Two folding blades are held on a drone motor by this part, which turns at up to 3,800 rpm while each blade pulls outward with about 1.7 kN; the year's need is 600. Its datum is the motor's top boss, 32 mm across with four M3 threads on a 23 mm circle and a 14 mm shaft head standing 2 mm proud; outside the boss the motor's deck lies 3 mm lower. Each blade turns on a screw 28 mm from the axis with a 5 mm shoulder 14 mm long and 6 mm of M4 thread. A blade root and its washers fill 9.6 mm of height under a flat clamp plate, and the root reaches to 15.4 mm from the axis.

I mill this from 7075-T6, because the blade screws thread straight into it and carry the full pull.

The central boss has a 15 mm radius, which leaves 0.4 mm to the blade roots. It is 15.1 mm high: 5.5 mm of ear and 9.6 mm for root and washers, so the clamp plate lands on metal. A 14 mm bore centres the hub on the shaft head and opens to 17 mm above it to save mass.

Each ear needs 2 mm of close 5 mm seat for the screw's shoulder and 6 mm of thread, 8 mm in all. I put 5.5 mm of that above the datum, and for the rest the ears reach 2.5 mm below it outside a 44 mm recess, 0.5 mm clear of the motor's deck. The flanks run straight from boss to ear, so the pull meets no notch in the outline. Two inner corners still cross its way, at the boss's foot and at the recess's edge, where the ear thins from 8 to 5.5 mm. The program draws both sharp; each must get a 0.5 mm radius before the hub is milled, which still clears the blade roots and the motor's boss.

CAD program (FreeCAD, mm):

```python
"""Prop hub."""

import math

import FreeCAD as App
import Part
from FreeCAD import Vector

CLEAR = {2.5: 2.9, 3: 3.4, 4: 4.5}
PROP_PCD = 23
SHAFT_HEAD = 14
SHAFT_HEAD_T = 2
PIVOT_AT, PIVOT_D = 28, 5
PIVOT_SEAT = 2
EAR_T, EAR_R, PROP_BOSS_R = 5.5, 7.5, 15.5
HUB_HOLLOW = 17  # above the shaft's head
EAR_DROP, HUB_RECESS = 2.5, 44  # the ears reach down beside the bell's boss and take the bolts' whole thread
WASHER_T = 0.5
SPRING_GAP = 1.1
ROOT_T = 8
PROP_HUB_H = EAR_T + WASHER_T + ROOT_T + SPRING_GAP


def polar(radius, angle):
    return radius * math.cos(math.radians(angle)), radius * math.sin(math.radians(angle))


def square(pcd):
    """Four places on a pitch circle, on its diagonals."""
    return [polar(pcd / 2, a) for a in (45, 135, 225, 315)]


def hub_outline():
    sine = (PROP_BOSS_R - EAR_R) / PIVOT_AT
    touch = Vector(sine, math.sqrt(1 - sine**2), 0)
    boss = touch * PROP_BOSS_R
    ear = Vector(PIVOT_AT, 0, 0) + touch * EAR_R
    tip = PIVOT_AT + EAR_R
    boss_ne, boss_nw = Vector(boss.x, boss.y, 0), Vector(-boss.x, boss.y, 0)
    boss_sw, boss_se = Vector(-boss.x, -boss.y, 0), Vector(boss.x, -boss.y, 0)
    ear_ne, ear_nw = Vector(ear.x, ear.y, 0), Vector(-ear.x, ear.y, 0)
    ear_sw, ear_se = Vector(-ear.x, -ear.y, 0), Vector(ear.x, -ear.y, 0)
    return Part.Face(Part.Wire([
        Part.Arc(ear_se, Vector(tip, 0, 0), ear_ne).toShape(),
        Part.makeLine(ear_ne, boss_ne),
        Part.Arc(boss_ne, Vector(0, PROP_BOSS_R, 0), boss_nw).toShape(),
        Part.makeLine(boss_nw, ear_nw),
        Part.Arc(ear_nw, Vector(-tip, 0, 0), ear_sw).toShape(),
        Part.makeLine(ear_sw, boss_sw),
        Part.Arc(boss_sw, Vector(0, -PROP_BOSS_R, 0), boss_se).toShape(),
        Part.makeLine(boss_se, ear_se),
    ]))


def through_hole(x, y, radius):
    return Part.makeCylinder(radius, PROP_HUB_H + EAR_DROP + 2, Vector(x, y, -EAR_DROP - 1))


def counter_bore(x, y, radius, depth):
    """A bore from the hub's top down to the given depth."""
    return Part.makeCylinder(radius, depth + 1, Vector(x, y, PROP_HUB_H - depth))


hub = hub_outline().translated(Vector(0, 0, -EAR_DROP)).extrude(Vector(0, 0, EAR_DROP + EAR_T))
hub = hub.cut(Part.makeCylinder(HUB_RECESS / 2, EAR_DROP, Vector(0, 0, -EAR_DROP)))
hub = hub.fuse(Part.makeCylinder(PROP_BOSS_R - 0.5, PROP_HUB_H)).removeSplitter()

hub = hub.cut(through_hole(0, 0, SHAFT_HEAD / 2))
hub = hub.cut(counter_bore(0, 0, HUB_HOLLOW / 2, PROP_HUB_H - SHAFT_HEAD_T - 1))
for x, y in square(PROP_PCD):
    hub = hub.cut(through_hole(x, y, CLEAR[3] / 2))
for x in (-PIVOT_AT, PIVOT_AT):
    hub = hub.cut(through_hole(x, 0, 2))  # M4, under the seat of the bolt's shoulder
    hub = hub.cut(counter_bore(x, 0, PIVOT_D / 2, PROP_HUB_H - EAR_T + PIVOT_SEAT))

result = hub.removeSplitter()
Part.show(result)
```
